The rotor of our six-pole motor needs its conductor: a bar in every slot, all joined at both ends.

Take the core's front end as zero. The steel core is 80 mm long and 75.4 across, on a 32 mm shaft. It has 28 slots from a radius of 23 to 36.7, widening from 1.4 to 4.2 mm, with a 1.2 mm mouth at the surface. The slots twist by 10 degrees from end to end.

Beyond each end of the core there are at least 29 mm to the bearing hubs. The stator's coil ends surround that space from a radius of 38.8 outward, and they need moving air because the motor is sealed.

The rotor turns at up to 1,000 rpm, carries 7.8 N m and has to be balanced after assembly. Low resistance keeps the slip small, so tell me what your material costs us there. Quantity: 30,000 a year.

Bars that twist and widen inside the steel can't be pushed in, so the cage is die-cast into the stack of sheets. Four jaws shut the slot mouths during the shot.

The metal is 99.7% aluminium, because you need the slip small. The casting alloy A380 fills narrow slots better, but its resistance is at least twice that of pure aluminium, so the slip would at least double. Our choice still costs us something against copper: about 1.6 times the resistance, and slip in proportion. Copper, though, melts at 1,085 °C and wears out the dies much sooner. Aluminium this pure melts at 660 °C, some 65 °C above A380, and flows less easily, so the stack of sheets is preheated for the shot.

Each end ring is 9 mm thick, between radii of 21 and 37.7, or about 145 mm² in section. With 28 bars and six poles a ring carries 1.5 times a bar's current, and it has nearly four times a bar's 39 mm², so little heat arises there.

Seven drafted vanes, 13 mm high, stir the air over the coil ends. Between them stand seven pegs for balancing weights. Ring and vanes reach 22 mm from the core, inside the 29 available.

CAD program (CadQuery, mm):

```python
"""Cage, die-cast in 99.7% aluminium. Skewed bars between two end rings with vanes and balancing pegs."""

import cadquery as cq

CORE_L = 80
STATOR_BORE = 76
AIR_GAP = 0.3
ROTOR_D = STATOR_BORE - 2 * AIR_GAP
BARS, BAR_IN, BAR_OUT, BAR_W, BAR_MOUTH, SKEW = 28, 23, 36.7, (1.4, 4.2), 1.2, 10
BAR_SIDE = [
    (BAR_IN, BAR_W[0] / 2),
    (BAR_OUT, BAR_W[1] / 2),
    (BAR_OUT, BAR_MOUTH / 2),
    (ROTOR_D / 2 - 0.05, BAR_MOUTH / 2),
]
BAR_POINTS = [(x, -y) for x, y in BAR_SIDE] + BAR_SIDE[::-1]
RING_R, RING_T, VANES, VANE_H = (21, ROTOR_D / 2), 9, 7, 13


def cage_bars():
    section = (
        cq.Sketch()
        .polygon(BAR_POINTS + BAR_POINTS[:1])
        .vertices("<X")
        .fillet(0.5)
        .reset()
        .vertices("<Y or >Y")
        .fillet(1.2)
        .reset()
    )
    sections = [
        section.moved(cq.Location((0, 0, k * CORE_L), (0, 0, 1), k * SKEW))
        for k in (0, 0.5, 1)
    ]
    bar = cq.Workplane("XY").placeSketch(*sections).loft().val()
    return (
        cq.Workplane("XY")
        .polarArray(0, 0, 360, BARS)
        .eachpoint(lambda loc: bar.moved(loc), True)
    )


inner, outer = RING_R
ring = (
    cq.Workplane("XZ")
    .polyline([(inner, 0), (outer, 0), (outer - 0.4, RING_T), (inner + 0.6, RING_T)])
    .close()
    .revolve(360, (0, 0, 0), (0, 1, 0))
    .faces(">Z")
    .edges()
    .fillet(1)
)

foot = cq.Sketch().rect(11, 3.2).vertices().fillet(1.2).reset()
vane = cq.Workplane("XY").placeSketch(foot).extrude(VANE_H, taper=2).val()
peg = cq.Solid.makeCone(2.2, 1.9, 6)

ring_top = cq.Workplane("XY", origin=(0, 0, RING_T))
vanes = ring_top.polarArray((inner + outer) / 2, 0, 360, VANES).eachpoint(
    lambda loc: vane.moved(loc), True
)
pegs = ring_top.polarArray((inner + outer) / 2, 180 / VANES, 360, VANES).eachpoint(
    lambda loc: peg.moved(loc), True
)
ring = ring.union(vanes).union(pegs)

cage = (
    ring.rotate((0, 0, 0), (1, 0, 0), 180)
    .union(ring.rotate((0, 0, 0), (0, 0, 1), SKEW).translate((0, 0, CORE_L)))
    .union(cage_bars())
)

result = cage
```
